A push rod's eye has to come off its crank pin by hand, without tools. This spacer slides on the pin between the eye's ball and a star knob, and passes the knob's clamping force, about 1 kN, to the ball. The pin's journal is 11.96 mm in diameter and runs 14 mm past the ball's face; beyond it comes the M8 thread for the knob, whose hub is 23 mm across. The ball's flat face is 15.4 mm across. Round it the eye, 30 mm in outside diameter, lies 2 mm further back and tilts by up to 10.5° in use. Make 80 a year for a car's interior.

The knob must press on the ball and never on the end of the pin's journal. The journal reaches 14 mm past the ball, so the collar is 18 mm long and keeps 4 mm in hand.

Where it meets the ball it is 16 mm across, just enough to cover the 15.4 mm face. From there a 4 mm long cone opens to 23 mm, the size of the knob's hub. The cone leaves room for the eye, whose rim would otherwise come up to the collar's corner at full tilt.

Acetal slides easily on the pin with a 12.1 mm bore. On the ball's 71 mm² ring-shaped face, 1 kN is only 14 MPa, which it bears well. The collar is turned and parted from orange rod and needs no finish.

CAD program (CadQuery, mm):

```python
"""Knob collar."""

import cadquery as cq

PIN_NECK_D = 16
COLLAR_D, COLLAR_L, COLLAR_CONE, COLLAR_BORE = 23, 18, 4, 12.1


def steps(*lengths, bore=0):
    """Half section of a turned body through (diameter, z) points, closed along its bore."""
    points = [(bore / 2, lengths[0][1]), *((d / 2, z) for d, z in lengths), (bore / 2, lengths[-1][1])]
    return cq.Workplane("XZ").polyline(points).close()


collar = steps(
    (COLLAR_D, -COLLAR_L), (COLLAR_D, -COLLAR_CONE), (PIN_NECK_D, 0), bore=COLLAR_BORE
).revolve(360, (0, 0, 0), (0, 1, 0))

result = collar
```
